- Purpose: keep rain and splashed mud out of a robot's tub where a flat, removable deck closes it.
- Datum: x = 0 at mid-wheelbase, y = 0 on the centre line.
- Side flanges: y from 182 to 212 on each side, the inner 7 mm rounded by the bend.
- End flanges: x from -429 to -399 and from 414 to 444, the outer 7 mm rounded. The corners between flanges are welded flush.
- Gap between flange and deck: 2 mm, set by 14 nut heads, 12 mm across.
- Nut heads: at y = ±202 for x = -400, -200, 0, 200 and 400; at y = ±70 for x = -410 and 425.
- Two guide pins, 5 mm, at x = 100, y = ±202.
- The deck comes off for repairs and goes back on the same seal.
- One per robot, 100 a year.

The nut heads fix the gap at 2 mm, so the foam's thickness sets its squeeze. Sheet of 3 mm is pressed by a third, which seals and lets closed-cell foam recover when the deck is lifted.

The gasket is one closed frame, so there is no joint to leak. Along the sides it covers y from 190 to 212, which keeps it off the rounded bend. At the ends it is 24 mm wide and reaches the flange's inner edge.

Holes of 13 mm clear the nut heads, so no foam is caught on them to spoil the gap. At the sides they still leave 5.5 mm of unbroken foam inboard and 3.5 outboard. Two 8 mm holes pass the guide pins.

It is laser-cut from self-adhesive sheet, which needs no die at 100 a year. It sticks to the deck, so it lifts away with it and isn't torn.

CAD program (CadQuery, mm):

```python
"""Deck gasket."""

import cadquery as cq

THICK = 3.04
DECK_NUT_HEAD = 12
GUIDE_D = 5
GASKET_T = 3
TUB_Y, TUB_REAR, TUB_FRONT = 185, -429, 444
TUB_INNER_Y = TUB_Y - THICK
TUB_LIP = 30
DECK_SCREWS = [*((x, sy * (TUB_Y + 17)) for x in range(-400, 401, 200) for sy in (-1, 1)),
               *((x, y) for x in (TUB_REAR + 19, TUB_FRONT - 19) for y in (-70, 70))]
GUIDES = [(100, side * (TUB_Y + 17)) for side in (-1, 1)]

centre = cq.Workplane("XY", origin=((TUB_FRONT + TUB_REAR) / 2, 0, 0))
opening = (
    centre.rect(TUB_FRONT - TUB_REAR - 2 * TUB_LIP, 2 * (TUB_Y + 5))
    .extrude(GASKET_T)
    .edges("|Z").fillet(6)
)
gasket = (
    centre.rect(TUB_FRONT - TUB_REAR - 12, 2 * (TUB_INNER_Y + TUB_LIP))
    .extrude(GASKET_T)
    .edges("|Z").fillet(6)
    .cut(opening)
)
for points, d in ((DECK_SCREWS, DECK_NUT_HEAD + 1), (GUIDES, GUIDE_D + 3)):
    gasket = gasket.cut(cq.Workplane("XY").pushPoints(points).circle(d / 2).extrude(GASKET_T))

result = gasket
```
